- Closes the top of a carriage's channel, under which a steel strip slides.
- The channel is 43 wide and 128 long. Near its top, each wall has a groove 1.6 deep and 2.1 high, open at both ends of the carriage.
- End caps are screwed on afterwards and close the grooves' ends.
- The strip runs 6.8 below the grooves' lower faces and mustn't be touched.
- A hand may lean on it with 50 N. Otherwise it only keeps dust out.
- It has to come out without tools once a cap is off.
- It is in view, beside anodised aluminium. 200 a year.

Because the grooves are open at the ends, the cover can be a plain panel that slides in and is held by the caps: no screws, no holes.

It is 45.8 mm wide, which leaves 0.2 mm a side in the grooves and 1.4 mm resting on each ledge. At 1.8 mm thick it slides with 0.3 mm to spare in height. Its length is 127.6, so the caps close on the table and not on the panel.

Three shallow flutes run along the middle, 0.5 mm deep. They make an extruded profile the natural process, and each cover is then one saw cut. Under them 1.3 mm is left. If 50 N in the middle is carried by only 30 mm of length, the stress is 50 x 43 / 4 / 8.45 = 64 MPa, which 6063-T6 bears easily.

Anodising matches it to its surroundings.

The model, in FreeCAD:

```python
"""Table cover."""

import FreeCAD as App
import Part
from FreeCAD import Vector

TABLE_L = 128
PANEL_W = 45.8
PANEL_T = 1.8
PANEL_L = TABLE_L - 0.4

DIE_R = 0.4

cover = Part.makeBox(PANEL_L, PANEL_W, PANEL_T, Vector(-PANEL_L / 2, -PANEL_W / 2, 0))
long_edges = [e for e in cover.Edges if abs(e.CenterOfMass.x) < 0.001]
cover = cover.makeFillet(DIE_R, long_edges)

grooves = []
for y in (-4, 0, 4):
    points = [
        Vector(-PANEL_L / 2, y + u, v)
        for u, v in [(0.5, PANEL_T - 0.5), (1, PANEL_T), (-1, PANEL_T), (-0.5, PANEL_T - 0.5)]
    ]
    profile = Part.Face(Part.makePolygon([*points, points[0]]))
    grooves.append(profile.extrude(Vector(PANEL_L, 0, 0)))
cover = cover.cut(grooves)

result = cover
Part.show(result)
```
